A quadcopter's leg is a pair of 2 mm plates, one on each side of an arm that is 16.0 mm wide. Your part joins the two plates at three places and must make them grip the arm. An M3 x 8 screw enters from each side through a plate.

The lowest of the three also carries a soft foot with a 4.7 mm bore, pushed on along the axis, which mustn't turn or slip off. The uppermost crosses above the arm, with motor leads under it, so it has to stay slim: no more than 6 mm across. Standing askew, the whole aircraft, 14 N, can rest on one foot. All three places use the same piece, which makes 3,600 a year.

To make the plates grip, the piece has to be shorter than the arm is wide. At 15.9 mm it leaves 0.1 mm for the screws to pull in.

With 3,600 a year and a plain round shape, it is turned from 6061-T6 bar and black anodised. One M3 thread runs right through, which is simpler than two blind ones. Each screw reaches 6 mm past its plate, so 3.9 mm stays free between their tips.

The outside is 5 mm. That leaves a 1 mm wall round the thread, fits under the 6 mm limit, and stretches the foot's 4.7 mm bore by 0.3 mm. A knurl rolled on the lathe gives the foot its hold. The 0.3 mm chamfers at the ends lead the foot on, and the thread's mouths open to 3.3 mm.

The part in FreeCAD (millimetres):

```python
"""Leg standoff."""

import FreeCAD as App
import Part
from FreeCAD import Vector

ARM_W = 16
LEG_SPAN = ARM_W - 0.1  # the standoffs are short, so that the plates clamp the arm
STANDOFF_D = 5
STANDOFF_EDGE = 0.3
THREAD_MOUTH = 3.3

# its knurl is rolled on the lathe and drawn plain
standoff = Part.makeCylinder(STANDOFF_D / 2, LEG_SPAN)
rims = [e for e in standoff.Edges if isinstance(e.Curve, Part.Circle)]
standoff = standoff.makeChamfer(STANDOFF_EDGE, rims)
standoff = standoff.cut(Part.makeCylinder(3 / 2, LEG_SPAN))  # M3 through
mouths = [e for e in standoff.Edges
          if isinstance(e.Curve, Part.Circle) and abs(e.Curve.Radius - 3 / 2) < 0.01]
standoff = standoff.makeChamfer((THREAD_MOUTH - 3) / 2, mouths)

result = standoff
Part.show(result)
```
